- Job: the front half of a robot's upright body, round a touch screen and a face display.
- Datum: the body's axis; y is distance ahead of it, heights run along it.
- Rear shell: meets it on the flanks at y 0, where the body is 318 mm wide; the edges must stay in line.
- Lower seam: height 440 on the axis, falling forward at 29 degrees. A head cap meets it from 1,046 up and needs support at its edge. Its tongue, 64 mm wide, comes down the forehead to 1,137, and a sealing strip 1.5 mm thick reaches from under its edge 6 mm under this skin.
- Frame plates: front faces at y 82, with 4.5 mm holes at x ±112, heights 506 and 965; screws come from behind.
- Screen panel: 264.6 x 406.6 mm, centred at 715, rim at y 123, where its gate on the edge at the robot's left, at 747, needs 1 mm of room; six 2.9 mm screws from behind at x ±56 (537 and 895) and ±113 (715).
- Face window: 206 x 170 mm, centred at 1,033. Camera window: 97 x 13 mm at 472.
- Load: 200 N pressed down on the screen's rim.
- Wiped daily.
- 500 a year.

Two windows, a screen panel and the frame all locate on this skin, so it needs seats that repeat. Injection-moulded ABS gives them in one step; the wall is 3 mm, and it is painted.

The shells part at the body's widest line, so the front half leaves the mould straight forward, with its flanks drafted 1.5 degrees. Bosses and ribs lie along the same pull.

Four cored bosses rest on the frame plates and take 3.9 mm thread-forming screws. They share the 200 N at 50 N each if it falls on the middle of the rim; at the rim's side, 133 mm out, the nearer two take 66 N each. A boss stands 15.5 mm off the wall, so this bends it to about 20 MPa, half of the 40 MPa at which ABS yields. A raised surround frames the screen panel, and a ledge 30 mm wide behind it takes the six screws and stiffens the large opening. Both windows sit in recesses with ledges for adhesive. The face window has 0.5 mm of room at each side and 0.9 mm above and below, so its recess centres it as well as setting its depth. Walls that flare wider, to 3.5 and 5.3 mm of room, would leave the centring to a jig until the adhesive has set.

Three ribs on each flank reach 6 mm past the seam, inside the rear shell, and stop its edge from sinking more than 0.65 mm below this one. Nothing on this shell can stop its own edge from sinking below the rear shell's, so the rear shell's designer is asked for two such ribs on each flank, at 675 and 825, that reach 6 mm inside this one with the same 0.65 mm of room. This shell's flanks are clear at both heights. The rear shell does not have those ribs yet, so the edges stay in line only one way: it must have them before the moulds are cut. Four more ribs on this shell carry the head cap's edge.

The model, in CadQuery:

```python
"""Front shell. z runs up the body's axis from the floor, and y runs backward: the brief's y 82 is -82 here. The crown is the head cap, and the chest panel is the screen panel."""

import math
import cadquery as cq

SIDES = (1, -1)  # the robot's left, then its right
WALL = 3
SEAM = 0.6
DRAFT = 1.5
CLEAR = {3: 3.4, 4: 4.5, 5: 5.5, 6: 6.6}  # ISO 273 clearance holes
PILOT = {2.9: 2.3, 3.9: 3.2}  # bores for thread-forming screws
COLUMN_HALF, COLUMN_DEEP, COLUMN_FULL = 159, 118, (3, 3)  # the shells part on the flanks
HEAD_Z, HEAD_H, APEX_Y = 1035, 154, -86
WAIST_Z = 440
WAIST_SLOPE = 29
CROWN_FRONT = [(0, 1046), (-44, 1068), (-70, 1098), (-86, 1132), (-96, 1160), (-104, 1200)]
TONGUE_Z, TONGUE_HALF, TONGUE_FLARE = 1137, 32, (1174, 14)  # the height from which it flares into the crown, and the radius
FACE_Z, FACE_Y, FACE_R, PANE = 1033, -115, 430, 2
FACE = [(0, 85), (38, 83), (70, 71), (92, 44), (102, 10), (103, -15), (97, -48), (76, -71), (42, -82), (0, -85)]
CHEST_Z = 715
RIM_Y = -129
LEDGE_Y = -123
LEDGE = 30
CHEST = [(0, 204), (55, 199), (93, 187), (119, 166), (131, 132), (133, 70), (133, 0), (133, -60), (131, -115), (121, -152), (98, -180), (56, -197), (0, -204)]
SURROUND = [(RIM_Y, 4, 4), (-127, 7, 8), (-122, 10, 14), (-112, 12.5, 22), (-96, 15, 29), (-75, 17.5, 35), (-50, 20, 40)]  # depth, growth across and up
SLIT, BELLY_Z, BELLY_Y = (97, 13), 472, -115
LAP = 6
LAP_T = 1.5
SHELF_Z = (526, 985)
SHELF_Y = -82
BOSS_X = 112
BOSS_DROP = 20
PANEL_BOSSES = [(s * x, CHEST_Z + z) for s in SIDES for x, z in ((56, -178), (113, 0), (56, 180))]
PANEL_GATE_Z = CHEST_Z + 32


def sin(angle):
    return math.sin(math.radians(angle))


def cos(angle):
    return math.cos(math.radians(angle))


def tan(angle):
    return math.tan(math.radians(angle))


FRONT_BOSSES = [(s * BOSS_X, z - BOSS_DROP) for z in SHELF_Z for s in SIDES]


def running(lengths):
    """The running total of some lengths, from 0."""
    totals = [0]
    for length in lengths:
        totals.append(totals[-1] + length)
    return totals


def recess(width, height, z, floor, mouth, t=0):
    """A drafted slot-shaped recess along y; with t, the same grown by a wall."""
    floor += t
    grow = t + (floor - mouth) * tan(2)
    return (
        cq.Workplane("XZ", origin=(0, floor, z))
        .slot2D(width + 2 * t, height + 2 * t)
        .workplane(offset=floor - mouth)
        .slot2D(width + 2 * grow, height + 2 * grow)
        .loft(ruled=True)
    )


def oval(half, z, y, wider=0.0, higher=None):
    """A closed curve through half an outline and its mirror image, at depth y, grown across and up."""
    across_f = 1 + wider / max(p[0] for p in half)
    up_f = 1 + (wider if higher is None else higher) / half[0][1]
    points = half + [(-a, b) for a, b in half[-2:0:-1]]
    steps = running(math.dist(a, b) for a, b in zip(points, points[1:] + points[:1]))
    curve = cq.Edge.makeSpline([cq.Vector(a * across_f, y, z + b * up_f) for a, b in points], periodic=True, parameters=steps)
    return cq.Wire.assembleEdges([curve])


def boss(top, root, screw):
    """A cored boss for a thread-forming screw, from its top down into the wall."""
    top, root = cq.Vector(*top), cq.Vector(*root)
    way = root - top
    length = way.Length
    bore = (PILOT[screw] + 0.1) / 2
    core = cq.Solid.makeCone(bore, bore - length * tan(0.5), length, top, way)
    return cq.Solid.makeCone(screw, screw + length * tan(0.6), length, top, way).cut(core)


def seam_rib(room, side, y, z, length, lap=(0, 0)):
    """A drafted rib that runs forward from a seam into its shell's wall. Its nose reaches back past the seam and carries the next shell's edge. lap: the reach and thickness of a strip that passes over the nose."""
    rays = [cq.Edge.makeLine(cq.Vector(0, y, z + s), cq.Vector(side * 400, y, z + s)) for s in SIDES]
    wall = min(max(abs(v.X) for v in ray.intersect(room).Vertices()) for ray in rays)
    ends = [
        cq.Wire.makePolygon([cq.Vector(side * (wall + u), y - d, z + v) for u, v in ((-deep, -t), (-deep, t), (5, t), (5, -t))], close=True)
        for d, t, deep in ((-7, 0.7, 9), (length, 0.7 + (length + 7) * tan(0.55), 14))
    ]
    relief = cq.Wire.makePolygon(
        [cq.Vector(side * (wall + u), y - d, z - 3) for u, d in ((-0.5 - lap[1], 1.5 + lap[0]), (-1.3 - lap[1], -8), (9, -8), (9, 1.5 + lap[0]))],
        close=True,
    )
    return cq.Solid.makeLoft(ends, True).cut(cq.Solid.extrudeLinear(relief, [], cq.Vector(0, 0, 6)))


def bow(z, half, mid, tip, n, draft, count=16):
    """Half a level section, from side to side over its tip. n: 2 an ellipse, 3 full."""
    deep = tip - mid
    lean = tan(draft) * abs(deep)
    turns = [k * math.pi / 400 for k in range(401)]
    rise = [math.sin(a) ** (2 / n) if 0 < k < 400 else 0 for k, a in enumerate(turns)]
    fine = [cq.Vector((half - lean * r) * math.copysign(abs(math.cos(a)) ** (2 / n), math.cos(a)), mid + deep * r, z) for a, r in zip(turns, rise)]
    run = running((b - a).Length for a, b in zip(fine, fine[1:]))
    points = [fine[0]]
    for k in range(1, count):
        s = run[-1] * k / count
        i = sum(r <= s for r in run) - 1
        points.append(fine[i] + (fine[i + 1] - fine[i]) * ((s - run[i]) / (run[i + 1] - run[i])))
    points.append(fine[-1])
    ways = [cq.Vector(-lean, way * deep, 0).normalized() * (run[-1] / count) for way in SIDES]
    return cq.Edge.makeSpline(points, tangents=ways, parameters=list(range(count + 1)), scale=False)


def section(z, half, front, mid, rear, full, draft=0.0):
    return cq.Wire.assembleEdges([bow(z, half, mid, tip, n, draft) for tip, n in zip((front, rear), full)])


def column_section(z, t):
    return section(z, COLUMN_HALF - t, t - COLUMN_DEEP, 0, COLUMN_DEEP - t, COLUMN_FULL, DRAFT)


def trunk(t):
    return cq.Solid.extrudeLinear(column_section(HEAD_Z, t), [], cq.Vector(0, 0, 340 - HEAD_Z))


def column(t):
    """The trunk and its head, which stays full in front and falls away to the rear."""
    rows = [(sin(a), cos(a)) for a in range(0, 85, 7)]
    head = [
        section(HEAD_Z + (HEAD_H - t) * s, (COLUMN_HALF - t) * c**0.62, APEX_Y - (COLUMN_DEEP + APEX_Y - t) * c**0.35, APEX_Y * s**1.35, APEX_Y + (COLUMN_DEEP - APEX_Y - t) * c**1.15, COLUMN_FULL, DRAFT)
        for s, c in rows
    ]
    return cq.Workplane(obj=trunk(t)).union(cq.Solid.makeLoft(head))


def seam_zone(curve, side, gap):
    """All that lies ahead of (side -1) or behind the seam that runs up the column's flank and along one edge of the crown."""
    points = [(y + side * gap, z + side * gap * (0 < k < 5)) for k, (y, z) in enumerate(curve)]
    return (
        cq.Workplane("YZ")
        .spline(points)
        .lineTo(points[-1][0], 1300)
        .lineTo(side * 400, 1300)
        .lineTo(side * 400, 200)
        .lineTo(points[0][0], 200)
        .close()
        .extrude(300, both=True)
    )


def below_waist(gap):
    plane = cq.Plane(origin=(0, 0, WAIST_Z + gap), xDir=(1, 0, 0), normal=(0, -sin(WAIST_SLOPE), cos(WAIST_SLOPE)))
    return cq.Workplane(plane).rect(800, 1200).extrude(-500)


def tongue(gap):
    """The crown's tongue over the forehead."""
    knee, radius = TONGUE_FLARE[0], TONGUE_FLARE[1] - gap
    foot = (TONGUE_HALF + gap, TONGUE_Z - gap)
    waist = (TONGUE_HALF + gap + (knee - TONGUE_Z) * tan(4), knee)
    bend, lip = [(waist[0] + (cos(4) - cos(a)) * radius, waist[1] + (sin(a) - sin(4)) * radius) for a in (32, 60)]
    top = (lip[0] + 20 * sin(60), lip[1] + 20 * cos(60))
    return (
        cq.Workplane("XZ", origin=(0, -75, 0))
        .moveTo(-foot[0], foot[1])
        .lineTo(*foot)
        .lineTo(*waist)
        .threePointArc(bend, lip)
        .lineTo(*top)
        .lineTo(-top[0], top[1])
        .lineTo(-lip[0], lip[1])
        .threePointArc((-bend[0], bend[1]), (-waist[0], waist[1]))
        .close()
        .extrude(80)
        .edges("|Y and <Z")
        .fillet(8 + gap)
    )


def face_drum(t):
    return cq.Workplane(origin=(0, FACE_Y + FACE_R, 800)).circle(FACE_R - t).extrude(500)


def front_skin(t):
    """The column with the chest's raised surround, and the recesses for chest panel, face and belly window."""
    surround = cq.Solid.makeLoft([oval(CHEST, CHEST_Z, y + t * max(0, 1 - k / 5), wider - t, higher - t) for k, (y, wider, higher) in enumerate(SURROUND)])
    seat = cq.Solid.makeLoft([oval(CHEST, CHEST_Z, LEDGE_Y + t, t), oval(CHEST, CHEST_Z, LEDGE_Y - 20, t + 0.7)], True)
    face = cq.Solid.makeLoft([oval(FACE, FACE_Z, -90, 0.2 + t), oval(FACE, FACE_Z, -125, 1.2 + t)], True)  # its walls centre the window
    face = cq.Workplane(obj=face).cut(face_drum(PANE + 0.1 + t))
    belly = recess(SLIT[0] + 0.6, SLIT[1] + 0.6, BELLY_Z, BELLY_Y, BELLY_Y - 15, t)
    return column(t).union(surround).cut(seat).cut(face).cut(belly)


def within(skin, solids):
    return [s for solid in solids for s in solid.intersect(skin).Solids()]


body = (
    front_skin(0)
    .intersect(seam_zone(CROWN_FRONT, -1, SEAM / 2))
    .cut(below_waist(SEAM / 2))
    .cut(tongue(SEAM / 2))
    .cut(cq.Solid.makeLoft([oval(CHEST, CHEST_Z, y, -LEDGE) for y in (-140, -105)], True))
    .cut(cq.Solid.makeLoft([oval(FACE, FACE_Z, y, g) for y, g in ((-125, -7), (-85, -8.5))], True))
    .cut(recess(SLIT[0] - 5, SLIT[1] - 5, BELLY_Z, BELLY_Y + 8, BELLY_Y - 2))
    .cut(cq.Workplane("XZ", origin=(0, LEDGE_Y, 0)).pushPoints(PANEL_BOSSES).circle(CLEAR[3] / 2).extrude(6, both=True))
    .cut(cq.Workplane(origin=(126, LEDGE_Y - 1, PANEL_GATE_Z - 5)).box(6.6, 2, 10, centered=False))  # room for the chest panel's gate
)

bosses = [boss((x, SHELF_Y, z), (x, -108, z), 3.9) for x, z in FRONT_BOSSES]
ribs = []  # their noses guide the rear shell; the flanks stay clear at 675 and 825 for its own ribs
for side in SIDES:
    for z in (600, 750, 900):
        ends = [
            cq.Wire.makePolygon([cq.Vector(side * x, y, z + s * t) for x, s in ((inner, 1), (160, 1), (160, -1), (inner, -1))], close=True)
            for y, inner, t in ((-70, 149, 1.25), (6, 150, 0.55))
        ]
        nose = cq.Wire.makePolygon([cq.Vector(side * x, y, z - 2) for x, y in ((155.5, -1), (154.5, 7), (165, 7), (165, -1))], close=True)
        ribs.append(cq.Solid.makeLoft(ends, True).cut(cq.Solid.extrudeLinear(nose, [], cq.Vector(0, 0, 4))))
room = column(WALL).val()
rests = [seam_rib(room, s, y, z, 40, (LAP, LAP_T)) for y, z in CROWN_FRONT[2:4] for s in SIDES]  # under the crown's wings
fittings = within(trunk(WALL / 2), bosses + ribs) + within(column(WALL / 2).val(), rests)

result = body.cut(front_skin(WALL)).union(cq.Workplane().newObject(fittings))
```
